A servo motor drives a springy toothed belt, and its rotor is too light to stop without ringing. Add at least 0.35 kg cm² on the shaft, between motor and pulley, and guide the belt's inner edge with the same part.

Measure z forward from the front bearing's face. The bearing's inner ring there is 20.4 mm across, and only that ring may be touched. The shaft is 10.98 mm, with a 4 mm key from z = 6 to 26 whose top is 7 mm from the axis. The pulley, 20.25 mm over its teeth, starts at z = 15.5 and is clamped against this part by a central screw. Fixed parts around it: a collar with a 26 mm opening up to z = 3, a plate up to z = 3.5, and bosses up to z = 10 outside a radius of 31.3 mm. 5,000 rpm, open to workshop air; 6,000 a year.

Inertia grows with the fourth power of radius, so I go as wide as the bosses allow: 60 mm across, which leaves over 1 mm a side. In steel, a rim 4 mm thick weighs about 89 g and gives ½ x 0.089 x 0.03² = 0.40 kg cm².

The disc lies from z = 6.5 to 10.5, 3 mm clear of the plate. A hub 19 mm across reaches back through the collar and bears on the inner ring alone. In front, a cone falls from 31.5 to 20.5 mm at z = 15.5. It meets the pulley just above its teeth, so the belt's edge runs against a slope and not a corner.

Everything but the keyway is round, so it is turned from free-cutting bar, and the keyway is broached to 7.3 mm from the axis. Nickel plating keeps the bare steel from rusting.

The model, in build123d:

```python
"""Inertia disc. Steadies the servo loop against the belt; its cone is the pulley's inner flange."""

from build123d import *

LEAD_IN = 0.3
SHAFT_D = 11
KEY_W = 4
KEYWAY_TO = 7.3
KEYWAY_R = 0.16
DISC_D, DISC_BACK, DISC_FACE, DISC_EDGE = 60, 6.5, 10.5, 0.4
DISC_HUB_D = 19
CONE_D, CONE_TOP_D, CONE_TOP = 31.5, 20.5, 15.5


def outline(corners):
    """A face from corners (x, y) or (x, y, radius)."""
    with BuildSketch() as sketch:
        Polygon(*[c[:2] for c in corners], align=None)
        for x, y, radius in (c for c in corners if len(c) > 2):
            fillet(sketch.vertices().sort_by_distance((x, y, 0))[0], radius)
    face = sketch.face()
    return face if face.normal_at().Z > 0 else -face


def section(corners):
    """Half of a round piece's section, from corners (r, z) or (r, z, radius)."""
    return Plane.XZ * outline(corners)


def keyway_face(width, to, turn=0):
    return outline([(0, -width / 2), (to, -width / 2, KEYWAY_R), (to, width / 2, KEYWAY_R), (0, width / 2)]).rotate(Axis.Z, turn)


def bore_section(d, length):
    r = d / 2
    return section([(0, 0), (r + LEAD_IN, 0), (r, LEAD_IN), (r, length - LEAD_IN), (r + LEAD_IN, length), (0, length)])


DISC_BACK_CORNERS = [(DISC_HUB_D / 2 - LEAD_IN, 0), (DISC_HUB_D / 2, LEAD_IN), (DISC_HUB_D / 2, DISC_BACK, 0.8),
                     (DISC_D / 2 - DISC_EDGE, DISC_BACK), (DISC_D / 2, DISC_BACK + DISC_EDGE)]
DISC_FRONT_CORNERS = [(DISC_D / 2, DISC_FACE - DISC_EDGE), (DISC_D / 2 - DISC_EDGE, DISC_FACE), (CONE_D / 2, DISC_FACE), (CONE_TOP_D / 2, CONE_TOP)]

with BuildPart() as part:
    revolve(section([(0, 0), *DISC_BACK_CORNERS, *DISC_FRONT_CORNERS, (0, CONE_TOP)]), Axis.Z)
    revolve(bore_section(SHAFT_D, CONE_TOP), Axis.Z, mode=Mode.SUBTRACT)
    extrude(keyway_face(KEY_W, KEYWAY_TO), CONE_TOP, mode=Mode.SUBTRACT)

result = part.part
```
